Six LED boards light a shelf from inside a scanning robot's mast, and this part must hold them in line and keep them cool. The boards are 238 × 40 mm, stand end to end at a pitch of 240 mm with the lowest centred 465 mm above the floor, and each has two M3 screws 120 mm apart along its length. Their backs lie 34 mm in front of an 80 mm square aluminium column, on a line 80 mm to one side of its centre. The column offers an 8 mm T-slot for M5 nuts, 20 mm to that same side; posts stand in the other slot, 20 mm to the other side. The inside of the mast cover is 127 mm from the centre. All boards together take 38 W at most, in air that may reach 45 °C. The need is 200 a year.

The boards stand 60 mm to one side of the slot that must hold them and 34 mm in front of it. One constant section can bridge that and be the heat sink too, so I extrude it in 6063 and saw it to 1,440 mm, the length of six pitches.

The section is a 5 mm plate, 42 mm wide, behind the boards, a 3 mm leg back to the column and a 3 mm foot across the slot. The foot stops 10 mm short of the centre line, clear of the posts.

Five fins, 2 mm thick and 11 mm high, stand on the back of the plate and run upward, the way warm air rises. Fins, leg and foot offer about 0.3 m². At 6 W/m²K, 38 W warm the bar by some 20 K.

Twelve M3 threads take the boards, and four 5.5 mm holes the slot screws.

The part in CadQuery (millimetres):

```python
"""Lamp bar. Z = 0 is the floor; the column, here called the spine, is centred at X = 180, Y = 0, and the boards lie in front of it (+X) and to its -Y side."""

import cadquery as cq

LAMP_Y, LAMP_PITCH, LAMP_LOW, LAMPS, LAMP_BOARDS = -80, 60, 375, 4, 6
LAMP_BOARD_Z = [LAMP_LOW + LAMP_PITCH * (LAMPS * k + (LAMPS - 1) / 2) for k in range(LAMP_BOARDS)]
SPINE_X = 180
SPINE = 80
SLOT = 20
LAMP_X = 254
LAMP_BAR_Z = (400, 850, 1280, 1730)
LAMP_BOARD = ((238, 40), [(-60, 0), (60, 0)])
CLEAR = {3: 3.4, 4: 4.5, 5: 5.5, 6: 6.6, 8: 9}


def lamp_bar_section():
    """A finned plate for the lamp boards, on a leg that reaches to the spine."""
    spine, edge, leg = SPINE_X + SPINE / 2, LAMP_Y - 21, LAMP_Y + 21
    return (
        cq.Sketch()
        .polygon([
            (LAMP_X, edge), (LAMP_X, leg), (spine + 3, leg), (spine + 3, -10), (spine, -10),
            (spine, leg - 3), (LAMP_X - 5, leg - 3), (LAMP_X - 5, edge), (LAMP_X, edge),
        ])
        .push([(LAMP_X - 10, LAMP_Y + y) for y in (-20, -12.5, -5, 5, 12)])
        .rect(12, 2)
        .reset()
        .clean()
    )


half = LAMPS * LAMP_PITCH / 2
result = (
    cq.Workplane("XY", origin=(0, 0, LAMP_BOARD_Z[0] - half))
    .placeSketch(lamp_bar_section())
    .extrude(LAMP_BOARD_Z[-1] - LAMP_BOARD_Z[0] + 2 * half)
    .copyWorkplane(cq.Workplane("YZ", origin=(LAMP_X, 0, 0)))
    .pushPoints([(LAMP_Y + y, z - x) for z in LAMP_BOARD_Z for x, y in LAMP_BOARD[1]])
    .hole(3, 5)
    .copyWorkplane(cq.Workplane("YZ", origin=(LAMP_X, 0, 0)))
    .pushPoints([(-SLOT, z) for z in LAMP_BAR_Z])
    .hole(CLEAR[5])
)
```
